At the bottom of each swinging leg of a trainer, a fork holds the front end of the pedal's arm. Fingers and shoelaces must stay out. Your part is the half on the user's right; a left half meets it at the leg's middle plane. Both legs use it, so 40,000 a year.

Datum: the end of the leg's 38 mm tube, on its axis; x down, y forward. The fork is 62.4 mm wide overall, centred, and reaches to x = 92, between y = -40 and 26. Its pin is at (66, -15), with screw heads 4.4 mm proud of each cheek. Each cheek has 4 mm holes at (22, 17) and (22, -17) and an 18 mm window at (25, 0). The pedal's arm, 38 mm square, leaves rearward and swings between about 57 and 85 degrees from the leg. On one leg, a crank cap passes 57 mm from the middle plane.

The cover must ride with the fork and leave the pedal's arm free. I make it a shallow shell, moulded in ABS with 2.5 mm walls and 3 degrees of draft, open toward the middle plane, so the mould needs no slides.

It is about 42 mm deep at the pin, which clears the pin's screw heads, and stays under 45 mm at its lower end. That leaves about 13 mm to the crank cap, less than I'd like for fingers. The outline runs from 57 mm up the leg to 111 mm below the tube's end. A round notch fits the leg with 0.5 mm of play. A flared opening at the rear lets the arm swing, with 4 mm beside it. Cut close to that swing, it would leave a gap above the arm that closes from about 28 mm to 6 at every stride and can crush a finger, and one of 17 to 26 mm below. So I run it from the cover's neck to its bottom wall, 113 mm long: the gap is 27 to 48 mm above the arm, and below it stays at about 18, measured to the 48 mm hub that turns on the pin. I ask the left half's designer for the same opening.

The cover alone doesn't keep fingers out. Before it is made, a folded rubber boot, one to each leg, must be designed to close the opening and keep fingers and laces out; a finger that pushes the rubber in still has those gaps around it. The boot's groove grips the 2.5 mm edges of both halves, and its cuff closes round the arm 100 mm behind the pin. Its folds must follow from 52 to 87 mm above the arm and from 93 to 115 below, and stay within 40 mm of the middle plane, clear of the crank cap. It is stretched over the arm's front end before the arm is pinned to the fork.

Two 3.75 mm pegs enter the cheek's small holes, and their shoulders rest on the cheek. One hollow boss reaches through the window to 20 mm from the middle plane, where a single 4.2 mm screw from the other half pulls both onto the fork.

CAD program (CadQuery, mm):

```python
"""Right leg cover.

x runs down the leg from its upper pivot, so the end of the leg's tube is at x = 745;
y runs forward, and z from the leg's middle plane toward the user's right.
"""

from math import cos, radians, sin, tan
import cadquery as cq

WALL = 2.5
PILOT = 3.4
PEG = 4
PEG_PLAY = 0.25
SQUARE = (38, 38, 2, 8)
HALF = SQUARE[0] / 2
HUB_IN = 120
HUB_OUT = 170
HUB_LENGTH = HUB_OUT - HUB_IN
BUSH_FLANGE = 2
END_PLAY = 0.2
FOOT_PIVOT = 811 - 15j
CLEVIS_X = 745
CLEVIS_T = 4
LEG_TUBE = (38, 2)
CLEVIS_WIDTH = HUB_LENGTH + 2 * (BUSH_FLANGE + END_PLAY + CLEVIS_T)
CLEVIS_PEGS, CLEVIS_WINDOW, LEG_COVER_JOINT = [(-17, 22), (17, 22)], ((0, 25), 18), 20
LEG_COVER_PLAN = [(688, -29, 14), (742, -35, 60), (785, -60, 30), (856, -60, 42), (856, 26, 38), (772, 42, 60), (688, 29, 14)]
LEG_COVER_DEPTH = 41.5
DRAFT, EDGE, SLOPE = 3, 8, 4


def outline(corners, inset=0, z=0):
    """The wire of corners that run counter-clockwise, moved in by inset."""
    plan, turns = [cq.Vector(x, y) for x, y, _ in corners], []
    for k, (p, (_, _, r)) in enumerate(zip(plan, corners)):
        before = (p - plan[k - 1]).normalized()
        after = (plan[(k + 1) % len(plan)] - p).normalized()
        reach = r * tan(before.getAngle(after) / 2)
        start = p - before * reach + cq.Vector(-before.y, before.x) * inset
        end = p + after * reach + cq.Vector(-after.y, after.x) * inset
        turns.append(((start.x, start.y), (end.x, end.y)))
    path = cq.Workplane("XY", origin=(0, 0, z)).moveTo(*turns[-1][1])
    for start, end in turns:
        path = path.lineTo(*start).tangentArcPoint(end, relative=False)
    return path.close().val()


def block(corners, low, high, wall=0):
    """A drafted block with a rounded top edge, its top sloping about y. With wall: the room inside it, open below."""
    slope = radians(SLOPE)
    top = cq.Plane(
        origin=(FOOT_PIVOT.real, 0, high),
        xDir=(cos(slope), 0, sin(slope)),
        normal=(-sin(slope), 0, cos(slope)),
    )
    levels = low - bool(wall), high + 25
    wires = [outline(corners, wall + (z - low) * tan(radians(DRAFT)), z) for z in levels]
    above = cq.Workplane(top).workplane(offset=-wall).box(400, 400, 100, centered=(True, True, False))
    return (
        cq.Workplane(obj=cq.Solid.makeLoft(wires, True))
        .cut(above)
        .faces(">Z")
        .edges()
        .fillet(EDGE - wall)
    )


def rod(d, start, end, draft):
    """A cone along z, d across at start, widening toward end by draft."""
    height = end - start
    return cq.Solid.makeCone(d / 2, d / 2 + height * tan(radians(draft)), height, cq.Vector(0, 0, start))


screw_x = CLEVIS_X + CLEVIS_WINDOW[0][1]
root = LEG_COVER_DEPTH + (screw_x - FOOT_PIVOT.real) * tan(radians(SLOPE)) - WALL

cover = block(LEG_COVER_PLAN, 0, LEG_COVER_DEPTH).cut(block(LEG_COVER_PLAN, 0, LEG_COVER_DEPTH, WALL))

# Room for the leg, and for the swing of the pedal arm with a finger above or below it.
# A rubber boot, still to be designed, must grip the edges of this opening and close it round the arm.
leg = cq.Workplane("YZ", origin=(650, 0, 0)).circle(LEG_TUBE[0] / 2 + 0.5).extrude(720 - 650)
swing = (
    cq.Workplane("XY", origin=(0, 0, -1))
    .polyline([(744, -30), (724, -90), (880, -90), (880, -38), (842, -25)])
    .close()
    .extrude(HALF + 5)
)
cover = cover.cut(leg).cut(swing)

# Locating pegs, each on a stand-off from the wall at root.
peg_d = PEG - PEG_PLAY
tip, shoulder = CLEVIS_WIDTH / 2 - 4, CLEVIS_WIDTH / 2
peg_points = [(CLEVIS_X + y, x) for x, y in CLEVIS_PEGS]
standoffs = cq.Workplane("XY").pushPoints(peg_points).eachpoint(rod(peg_d + 1.4, shoulder, root + 1, 0.6))
pegs = (
    cq.Workplane("XY", origin=(0, 0, tip))
    .pushPoints(peg_points)
    .circle(peg_d / 2)
    .extrude(shoulder - tip)
)
cover = cover.union(standoffs).union(pegs)

# one screw through the clevis joins the halves
boss = cq.Workplane(obj=rod(max(PILOT + 4.4, 2.5 * PILOT), LEG_COVER_JOINT, root + 1, 0.6))
bore = cq.Workplane(obj=rod(PILOT + 0.1, LEG_COVER_JOINT, root, -0.55))
cover = cover.union(boss.translate((screw_x, 0, 0))).cut(bore.translate((screw_x, 0, 0)))

result = cover
```
